- Needed: 800 a year, two for each milling machine.
- Job: lead used coolant out of a gutter and into a hose to a free-standing tank.
- The gutter's floor is 2 mm mild steel with a 36 mm drain hole. The part joins its underside, concentric with the hole, and points straight down. The joint must not leak.
- The flat floor round the hole is 56 mm wide.
- The hose has a 40 mm bore and is held by a band clamp.
- Lower down, a cast foot of the machine stands 47 mm behind the hole's axis; the hose must pass in front of it.
- Flow is 40 l/min by gravity alone. Coolant can stand 48 mm deep over the drain before it reaches the chip baskets.
- Fine chips come along with the coolant.

Coolant has to leave by its own weight, so the bore matters most. I keep it at the drain's 36 mm, which leaves no step where fine chips could settle. 40 l/min through 10.2 cm2 is 0.66 m/s. That takes 22 mm of head, or about 33 mm with the loss at the entry, and 48 mm is available.

A plain length of 40 x 2 mm tube does the rest. Its outside fits the hose, and its wall is as thick as the gutter's floor, so both edges heat alike when they are welded. Mild steel suits that weld. The tube is sawn and tumbled, and gets its powder coat together with the welded tray, so the seam is covered too.

At 30 mm long it leaves room for the clamp below the weld. It has no barb or bead, as the hose carries hardly any pressure.

CAD program (build123d, mm):

```python
"""Gutter spigot. z = 0 is the end welded to the gutter's underside; on the machine, z points down."""

from build123d import *

SHEET = 2  # the gutter's floor, and the tube's wall
GUTTER_BORE = 36
HERE = Location()


def corners(us, vs, r=0):
    return [(us[0], vs[0], r), (us[1], vs[0], r), (us[1], vs[1], r), (us[0], vs[1], r)]


def revolved(profile):
    """A profile of (diameter, z) revolved about z; a point's third number chamfers that corner."""
    spots, section = [Vector(d / 2, 0, z) for d, z, *_ in profile], []
    for before, spot, after, (_, _, *chamfer) in zip(spots[-1:] + spots, spots, spots[1:] + spots, profile):
        section += [spot + (other - spot).normalized() * chamfer[0] for other in (before, after)] if chamfer and chamfer[0] else [spot]
    return Solid.revolve(Face(Wire.make_polygon(section)), 360, Axis.Z)


def turned(profile, mode=Mode.ADD, at=HERE):
    add(at * revolved(profile), mode=mode)


bore = GUTTER_BORE
outside = GUTTER_BORE + 2 * SHEET
length = 30
chamfer = 0

with BuildPart() as part:
    turned(corners((bore, outside), (0, length), chamfer))

result = part.part
```
